- Lower half of a drone's removable battery case; it holds the cell pack and latches the battery into the craft.
- Datum: craft's middle, y to the tail, z from the ground.
- Bay: 33 wide, open at the tail, floor rails at z 12.5. Across its mouth stands a square sill, front face y 60.5, top z 12.4.
- The body's tail ends near y 62 at that height; the case may stick out to y 76.
- Lid: welded on at z 26, ceiling at z 27.1. Behind the pack, at y 63.8 to 64.9, its cross rib reaches down to z 16.2 and stops the latch short of the pack.
- Pack: lithium polymer, 52 x 30 x 10, may swell; it must not slide forward in a crash. A 2 mm foam pad goes before it.
- Connector: 10.2 x 5.2, centred at z 19 in the front face, y -1, with a 12.8 wide flange 1.15 to 2.2 behind that face. It takes the push of mating.
- Charge board: 28 x 7.6 x 0.8, lies on the connector at z 21.6, from y 0.3 to 7.9. Its USB socket opens in the front face, over the connector.
- One hand must release it, with under 10 N.
- 50,000 a year, plus spares.

A lithium pack calls for a flame-rated plastic, so the tray is moulded in ABS V0 with 1 mm walls. It is 32.8 mm wide, with a chamfered nose that finds the bay.

The latch is part of the floor: a tongue 14 wide, 1.7 thick and 24 long, freed by a slot round it. Its barb is 1.2 mm high and catches 1.1 mm behind the sill, with 0.3 mm of play so that it clicks in before the connector bottoms. As a beam with a rigid root it needs about 8 N at the thumb pad. The floor gives a little, so the real force should be lower; it is to be tested. Ribs under the tongue's end give the thumb a hold.

Released, the tongue swings up by 6°, where the lid's rib stops it, and reaches z 16.0 below the pack's rear end. The pack therefore lies on ribs at z 16.4. A wall across the whole case stands before it and takes the crash load through the foam. Two ribs back the connector's flange.

The part in build123d (millimetres):

```python
"""Battery tray."""

import functools
from math import radians, tan
from build123d import *

DRAFT = 0.75
CASE_HALF = 16.4
CASE_FRONT = -1
CASE_REAR = 72.5
CASE_LOW = 12.5
CASE_SEAM = 26
CASE_WALL = 1
CASE_LEAD = 0.6
CASE_RIB, CASE_BULKHEAD, CELL_PAD = 1.1, 8.2, (20, 9, 2)  # in a crash the cell bears on a foam pad and a wall right across the case
CELL, CELL_Z = (30, 52, 10), 16.4  # over its tabs; 0.7 is left above it, for it to swell
CELL_FRONT = CASE_BULKHEAD + CASE_RIB + CELL_PAD[2]
CELL_STOP = CELL_FRONT + CELL[1] + 0.5
LATCH_HALF = 7
LATCH_T = 1.7
LATCH_BARB = 1.2
LATCH_ROOT = 46
LATCH_CATCH = 60.2
LATCH_END = 70
PAD_RIBS = (65, 67.2, 69.4)
PAD_DEPTH = 2.2
PLUG_W = 10.2
PLUG_H = 5.2
PLUG_Z = 19
PLUG_LOW = PLUG_Z - PLUG_H / 2
PLUG_HIGH = PLUG_Z + PLUG_H / 2


def grown(points, by):
    """A polygon's corners, with every side moved outward."""
    turn = 1 if sum(a[0] * b[1] - a[1] * b[0] for a, b in zip(points, points[1:] + points[:1])) > 0 else -1
    out = []
    for a, b, c in zip(points[-1:] + points[:-1], points, points[1:] + points[:1]):
        m, n = Vector(b[1] - a[1], a[0] - b[0]).normalized() * turn, Vector(c[1] - b[1], b[0] - c[0]).normalized() * turn
        p = Vector(b) + (m + n) * (by / (1 + m.dot(n)))
        out.append((p.X, p.Y))
    return out


def rib(points, tip, root, draft=DRAFT):
    """A rib or pocket with this outline at its tip, that grows toward its root."""
    wide = grown(points, abs(root - tip) * tan(radians(draft)))
    return Solid.make_loft([Wire.make_polygon([(x, y, z) for x, y in p]) for p, z in ((points, tip), (wide, root))], ruled=True)


def rect(x0, x1, y0, y1):
    return [(x0, y0), (x1, y0), (x1, y1), (x0, y1)]


def slab(x0, x1, y0, y1, z0, z1):
    return Solid.make_box(abs(x1 - x0), abs(y1 - y0), abs(z1 - z0), Plane((min(x0, x1), min(y0, y1), min(z0, z1))))


def across(profile, x0, x1):
    """A (y, z) outline drawn out along x."""
    return Solid.extrude(Face(Wire.make_polygon([(x0, y, z) for y, z in profile])), (x1 - x0, 0, 0))


def both(*shapes):
    """The shapes and their mirror images on the other side of the craft."""
    return [*shapes, *(s.mirror(Plane.YZ) for s in shapes)]


def plug_backing(y0, y1, root, top=PLUG_HIGH):
    """Two ribs behind a connector's flange, which take the push of mating."""
    return both(rib(rect(PLUG_W / 2 + 0.2, PLUG_W / 2 + 1.6, y0, y1), top, root, 0.6))


def case_body(inset, z0, z1):
    """Widest at z0."""
    with BuildPart() as body:
        with BuildSketch(Plane.XY.offset(z0)):
            with Locations((0, (CASE_FRONT + CASE_REAR) / 2)):
                RectangleRounded(2 * (CASE_HALF - inset), CASE_REAR - CASE_FRONT - 2 * inset, 2.5 - inset)
        extrude(amount=z1 - z0, taper=0.6)
    return body.part


def plug_gate():
    return rib(rect(-PLUG_W / 2, PLUG_W / 2, CASE_FRONT - 1, CASE_FRONT + 2), PLUG_LOW, CASE_SEAM + 1, 0.6)


def case_lead(z, way):
    """The chamfer that leads the case's nose into the bay, on its top (1) or bottom (-1)."""
    return across([(CASE_FRONT - 1, z - way * (1 + CASE_LEAD)), (CASE_FRONT + CASE_LEAD + 1, z + way), (CASE_FRONT - 1, z + way)], -CASE_HALF, CASE_HALF)


@functools.cache
def make_battery_tray():
    floor, half = CASE_LOW + CASE_WALL, CASE_RIB / 2
    root, inside = floor - 0.3, case_body(CASE_WALL / 2, CASE_SEAM, CASE_LOW)
    with BuildPart() as tray:
        add(case_body(0, CASE_SEAM, CASE_LOW))
        add([case_body(CASE_WALL, CASE_SEAM, floor), plug_gate(), case_lead(CASE_LOW, -1)], mode=Mode.SUBTRACT)
        # a grid of ribs carries the cell and stiffens the latch's root
        add(both(rib(rect(10 - half, 10 + half, CASE_BULKHEAD + half, CELL_STOP - 2), CELL_Z, root), rib(rect(3.5 - half, 3.5 + half, 24, LATCH_ROOT - 0.6), CELL_Z, root)))
        add([rib(rect(-10, 10, y - half, y + half), CELL_Z, root) for y in (24, LATCH_ROOT - 0.6)])
        # the wall before the cell, with notches for its leads, and the stops behind it
        bulkhead = rib(rect(-CASE_HALF, CASE_HALF, CASE_BULKHEAD, CASE_BULKHEAD + CASE_RIB - 0.1), CASE_SEAM - 0.2, root, 0.6)
        add((bulkhead & inside) - both(rib(rect(10.4, 13.8, CASE_BULKHEAD - 1, CELL_FRONT), PLUG_HIGH + 0.6, CASE_SEAM)))
        add([stop & inside for stop in both(rib(rect(12, CASE_HALF, CELL_STOP, CELL_STOP + CASE_RIB), CASE_SEAM - 2, root, 0.6))])
        add(plug_backing(CASE_FRONT + 2.3, CASE_BULKHEAD + half, root))
        with BuildSketch(Plane.XY.offset(CASE_LOW)):  # frees the latch
            with Locations((0, (LATCH_ROOT + LATCH_END + 1) / 2)):
                Rectangle(2 * LATCH_HALF + 2, LATCH_END + 1 - LATCH_ROOT)
            with Locations((0, (LATCH_ROOT + LATCH_END) / 2)):
                Rectangle(2 * LATCH_HALF, LATCH_END - LATCH_ROOT, mode=Mode.SUBTRACT)
        extrude(amount=CASE_WALL, mode=Mode.SUBTRACT)
        add(slab(-LATCH_HALF, LATCH_HALF, LATCH_ROOT - 0.6, LATCH_END, floor - 0.1, CASE_LOW + LATCH_T))
        barb = CASE_LOW - LATCH_BARB
        add(across([(LATCH_CATCH - 4, CASE_LOW), (LATCH_CATCH - 0.4, barb), (LATCH_CATCH, barb), (LATCH_CATCH, CASE_LOW)], -LATCH_HALF, LATCH_HALF))
        add([rib(rect(0.1 - LATCH_HALF, LATCH_HALF - 0.1, y - 0.5, y + 0.5), CASE_LOW - PAD_DEPTH, CASE_LOW, 1) for y in PAD_RIBS])  # thumb pad
    return tray.part


result = make_battery_tray()
```
